Servo motor shaft, 12,000 a year. Positions in mm from the mounting face, plus toward the load.

- Output: 16 j6 to +40, key 5 × 5 × 25, M5 end thread. Loads: 500 N radially at +20, 100 N axially, 11.1 N m.
- Seal: for a 20 h11 shaft, lips between −7.6 and −3.4. A hub must stop on the shaft before touching the seal.
- Front bearing: bore 20, −25.4 to −11.4, fitted from the front, held both ways; retaining ring 1.2 thick.
- Rotor: cores and end rings, bore 22, −35.5 to −119, pressed on from the rear against a stop.
- Rear bearing: bore 15, −140.5 to −129.5, pressed on from the rear.
- Encoder: 1:10 taper from 8 to 7 mm, −148 to −158, drawn on by an M3 screw.
- Speed 4,750 rpm; up to 110 °C.

Stress is modest. At the mounting face a 15.6 mm relief groove sees 27 MPa of bending and 15 MPa of torsion, 37 MPa combined before the notch effect. C45 is ample, and its seal track can be hardened. The shaft is turned from bar and its seats are ground between centres.

Diameters step down from a 25 mm collar both ways, so everything slides on from its own end. The core seat is 22.06 mm for a press fit, then a 20 mm neck, then 15.01 for the rear bearing. In front, the bearing seat is 20.01 and the seal track 19.9, so the bearing passes over the track without scoring it.

The track starts at 18 mm and rises over 2.5 mm, about 20°, to open the seal's lips gently. Its front face is the shoulder that stops a hub. Relief grooves 1.5 wide and 0.2 deep let the grinding wheel run out at the shoulder of each ground seat. The keyway is 3 mm deep and open at the end.

CAD program (CadQuery, mm):

```python
"""Shaft."""

import math
import cadquery as cq

LEAD_IN = 0.5
NOSE_R = 0.4
DRILL_POINT = 0.3
PITCH = {2.5: 0.45, 3: 0.5, 4: 0.7, 5: 0.8}
FRONT_BEARING = (20, 28.6, 47, 14)
FRONT_BEARING_Z = -25.4
REAR_BEARING = (15, 21.4, 35, 11)
REAR_BEARING_Z = -140.5
CORE_FRONT = -39
ROWS = 3
CORE_BORE = 22
ROTOR_SHEET, ROW_SHEETS = 0.5, 51
ROW_L = ROTOR_SHEET * ROW_SHEETS
ROTOR_L = ROWS * ROW_L
ROTOR_REAR = CORE_FRONT - ROTOR_L
BALANCE_T = 3.5
SHAFT_D = 16
SHAFT_END = 40
SHAFT_CHAMFER = 0.8
KEY_W = 5
KEY_L = 25
KEY_END = 39.3
KEYWAY_DEPTH = 3
BEARING_TIGHT, CORE_TIGHT, KEY_TIGHT, COLLAR_D, NECK_D, TAIL_D = 0.01, 0.06, 0.03, 25, 20, 12
TRACK_D, TRACK_FROM, TRACK_RAMP, SHOULDER_D, TRACK_LEAD = 19.9, -8.2, 0.6, 18, 2.5  # the bearing passes clear over the seal's hardened track; DIN 3760: within 20 h11, lead-in of about 20 degrees
STUB_D, STUB_TIP_D, STUB_CONE_L, STUB_FROM, STUB_END = 8, 7, 10, -147, -158  # a 1:10 taper centres the encoder
RELIEF_W, RELIEF_DEPTH = 1.5, 0.2
SHAFT_CLIP_GROOVE = 19
SHAFT_CLIP_W = 1.3
END_HOLES = {5: (12.5, 17, 7), 3: (9, 12, 4.4)}  # thread depth, drill depth, 60 degree centre


def lean(depth, degrees):
    return abs(depth) * math.tan(math.radians(degrees))


def tapped(d, depth, drill_depth, centre):
    """A tapped hole from z = 0 down, with its centre and the drill's run-on and point."""
    drill = d - PITCH[d]
    steps = [
        (0, 0),
        (centre / 2, 0),
        (d / 2, -lean((centre - d) / 2, 60)),
        (d / 2, -depth),
        (drill / 2, -depth),
        (drill / 2, -drill_depth),
        (0, -drill_depth - DRILL_POINT * drill),
    ]
    return cq.Workplane("XZ").polyline(steps).close().revolve(360, (0, 0), (0, 1))


CLIP_Z = FRONT_BEARING_Z + FRONT_BEARING[3]
REAR_SHOULDER = REAR_BEARING_Z + REAR_BEARING[3]
FRONT_SEAT_D = FRONT_BEARING[0] + BEARING_TIGHT
REAR_SEAT_D = REAR_BEARING[0] + BEARING_TIGHT
REAR_SEAT_END = REAR_BEARING_Z - 1
CORE_SEAT_D = CORE_BORE + CORE_TIGHT
CORE_SHOULDER = CORE_FRONT + BALANCE_T
CORE_SEAT_END = ROTOR_REAR - BALANCE_T - 1

# diameter, shoulder, end
GROUND_SEATS = [
    (FRONT_SEAT_D, FRONT_BEARING_Z, 0),
    (SHAFT_D, 0, SHAFT_END),
    (CORE_SEAT_D, CORE_SHOULDER, CORE_SEAT_END),
    (REAR_SEAT_D, REAR_SHOULDER, REAR_SEAT_END),
    (STUB_D, STUB_FROM, STUB_END),
]
SHAFT_GROOVES = [
    (d - 2 * RELIEF_DEPTH, *sorted((shoulder, shoulder + math.copysign(RELIEF_W, end - shoulder))))
    for d, shoulder, end in GROUND_SEATS
] + [(SHAFT_CLIP_GROOVE, CLIP_Z, CLIP_Z + SHAFT_CLIP_W)]
KEYWAY_FROM = KEY_END - KEY_L

# half section (radius, z), from the encoder stub up to the drive end
shaft = (
    cq.Workplane("XZ")
    .moveTo(0, STUB_END)
    # encoder stub
    .lineTo(STUB_TIP_D / 2, STUB_END)
    .lineTo(STUB_D / 2, STUB_END + STUB_CONE_L)
    .lineTo(STUB_D / 2, STUB_FROM)
    # tail
    .lineTo(TAIL_D / 2 - LEAD_IN, STUB_FROM)
    .lineTo(TAIL_D / 2, STUB_FROM + LEAD_IN)
    .lineTo(TAIL_D / 2, REAR_SEAT_END - NOSE_R)
    .tangentArcPoint((NOSE_R, NOSE_R), relative=True)
    # rear bearing seat
    .lineTo(REAR_SEAT_D / 2 - LEAD_IN, REAR_SEAT_END)
    .lineTo(REAR_SEAT_D / 2, REAR_SEAT_END + LEAD_IN)
    .lineTo(REAR_SEAT_D / 2, REAR_SHOULDER)
    # neck
    .lineTo(NECK_D / 2 - LEAD_IN, REAR_SHOULDER)
    .lineTo(NECK_D / 2, REAR_SHOULDER + LEAD_IN)
    .lineTo(NECK_D / 2, CORE_SEAT_END - NOSE_R)
    .tangentArcPoint((NOSE_R, NOSE_R), relative=True)
    # core seat
    .lineTo(CORE_SEAT_D / 2 - LEAD_IN, CORE_SEAT_END)
    .lineTo(CORE_SEAT_D / 2, CORE_SEAT_END + LEAD_IN)
    .lineTo(CORE_SEAT_D / 2, CORE_SHOULDER)
    # collar
    .lineTo(COLLAR_D / 2 - 0.3, CORE_SHOULDER)
    .lineTo(COLLAR_D / 2, CORE_SHOULDER + 0.3)
    .lineTo(COLLAR_D / 2, FRONT_BEARING_Z - 0.3)
    .lineTo(COLLAR_D / 2 - 0.3, FRONT_BEARING_Z)
    # front bearing seat and seal track
    .lineTo(FRONT_SEAT_D / 2, FRONT_BEARING_Z)
    .lineTo(FRONT_SEAT_D / 2, TRACK_FROM - TRACK_RAMP)
    .lineTo(TRACK_D / 2, TRACK_FROM)
    .lineTo(TRACK_D / 2, -TRACK_LEAD)
    .lineTo(SHOULDER_D / 2, 0)
    # drive end
    .lineTo(SHAFT_D / 2, 0)
    .lineTo(SHAFT_D / 2, SHAFT_END - SHAFT_CHAMFER)
    .lineTo(SHAFT_D / 2 - SHAFT_CHAMFER, SHAFT_END)
    .lineTo(0, SHAFT_END)
    .close()
    .revolve(360, (0, 0), (0, 1))
)

for d, z0, z1 in SHAFT_GROOVES:
    groove = cq.Workplane("XY", origin=(0, 0, z0)).circle(COLLAR_D).circle(d / 2).extrude(z1 - z0)
    shaft = shaft.cut(groove)

shaft = shaft.cut(tapped(5, *END_HOLES[5]).translate((0, 0, SHAFT_END)))
shaft = shaft.cut(
    tapped(3, *END_HOLES[3]).rotate((0, 0, 0), (1, 0, 0), 180).translate((0, 0, STUB_END))
)

# the keyway runs out through the drive end
slot_w = KEY_W - KEY_TIGHT
keyway = (
    cq.Workplane("XZ", origin=(0, SHAFT_D / 2 - KEYWAY_DEPTH, SHAFT_END))
    .slot2D(2 * (SHAFT_END - KEYWAY_FROM) + slot_w, slot_w, 90)
    .extrude(-KEY_W)
)
shaft = shaft.cut(keyway)

result = shaft
```
